On each side of a forge vehicle's frame, two upright plates stand face to face with a 120 mm gap and must work as one beam. This part ties them together at two places per side, whose middles are 90 mm apart along the vehicle. At the front place it meets a cover plate whose underside is 578 mm above the floor. At the rear place it ends level with the plates' lower edges, 80 mm above the floor. A hydraulic cylinder 105 mm across stands in the gap, its foot pin 170 mm behind the rear place. Frame bending and the cylinder together send an estimated 150 kN vertically from one plate to the other through each tie. The frame works among hot scale and knocks. One shape should serve all places; 24 are needed a year.

A flat plate set square across the gap carries vertical force as shear, so nothing more elaborate is needed. It is a 120 × 270 mm rectangle of 20 mm S355, laser-cut and welded to both uprights.

At 150 kN the shear is 150,000 / (270 × 20) = 28 MPa. Bending at the seams is 150,000 × 60 / (20 × 270² / 6) = 37 MPa. Both are far below yield, which leaves a reserve for blows and for the welds.

At 270 mm high, the front plate reaches down to 308 mm above the floor and the rear one up to 350, so their heights overlap. The plate has no holes or cut corners, and it fits either way round at all four places.

The model, in build123d:

```python
"""Bulkhead, drawn lying flat: its height runs along y, and z = 0 is one of its faces, not the floor."""

from build123d import *

SIDE_X = 485
SIDE_T = 30
LUG_X = 635
BULKHEAD_H = 270
BULKHEAD_T = 20


def block(size, at, edge=0, mode=Mode.ADD):
    """A box that stands on at, with its upright edges rounded."""
    with BuildSketch(Plane.XY.offset(at[2])) as sketch:
        with Locations(at[:2]):
            RectangleRounded(*size[:2], edge) if edge else Rectangle(*size[:2])
    extrude(sketch.sketch, size[2], mode=mode)


w = LUG_X - SIDE_X - SIDE_T
h = BULKHEAD_H
t = BULKHEAD_T
corner = 0

with BuildPart() as plate:
    block((w, h, t), (0, 0, 0), corner)

result = plate.part
```
